This pipe takes the exhaust of a small engine into the first chamber of its muffler and helps to hold the muffler up. Distances are from the engine's port face, along the pipe.
- Port: 22 mm bore, with a 1.5 mm gasket.
- Flange: 5 mm of steel on the gasket, with a 25.2 mm hole.
- Muffler's end plate: from 43 to 44 mm, with a 25.2 mm hole.
- Baffle: a flat steel plate at 169 mm, closed where the pipe points at it.
- All gas must enter the chamber between end plate and baffle, with no passage tighter than the port.
- The muffler and its guard weigh about 3 kg and also rest on a stay.
- Gas at about 500 °C, constant shaking, rain when cold. 20,000 a year.

Standard 25 × 1.5 mm tube of S235 fits both holes and has the port's own 22 mm bore. It is sawn to 166.5 mm and stays straight, so it needs no bending.

It starts 1 mm inside the flange's face, which keeps tube and weld off the gasket. It ends against the baffle and is welded there. The plate closes the pipe and gives it a third hold besides the flange and the end plate.

The gas leaves sideways. Three 10 mm drillings go through both walls at 80, 105 and 130 mm from the flange end and make six holes. Together they have 471 mm², against 380 mm² in the bore. All lie more than 30 mm from the end plate and the baffle, away from the welds. They are drilled in a jig. Silicone heat paint goes on after welding.

The part in CadQuery (millimetres):

```python
"""Exhaust pipe, upright: its flange end is at z = 0, 2.5 mm from the port face, and its baffle end is on top.

PORT_X, MUFFLER_FROM and MUFFLER_TO are measured from the middle of the machine, not from the port face.
"""

import cadquery as cq

MUFFLER_FROM = -260
MUFFLER_TO = 16
MUFFLER_T = 1
MUFFLER_X = (MUFFLER_FROM + MUFFLER_TO) / 2
PIPE_WALL = 1.5
PIPE_D = 25
PORT_X = 48
GASKET_T = 1.5
PIPE_FROM = GASKET_T + 1
PIPE_L, PIPE_HOLE, PIPE_HOLES = PORT_X - PIPE_FROM - MUFFLER_X - MUFFLER_T, 10, (80, 105, 130)  # it ends on the baffle


def make_sleeve(d, bore, length):
    return cq.Workplane("XY").circle(d / 2).circle(bore / 2).extrude(length)


holes = (
    cq.Workplane("YZ")
    .pushPoints([(0, z) for z in PIPE_HOLES])
    .circle(PIPE_HOLE / 2)
    .extrude(PIPE_D, both=True)
)
pipe = make_sleeve(PIPE_D, PIPE_D - 2 * PIPE_WALL, PIPE_L).cut(holes)

result = pipe
```
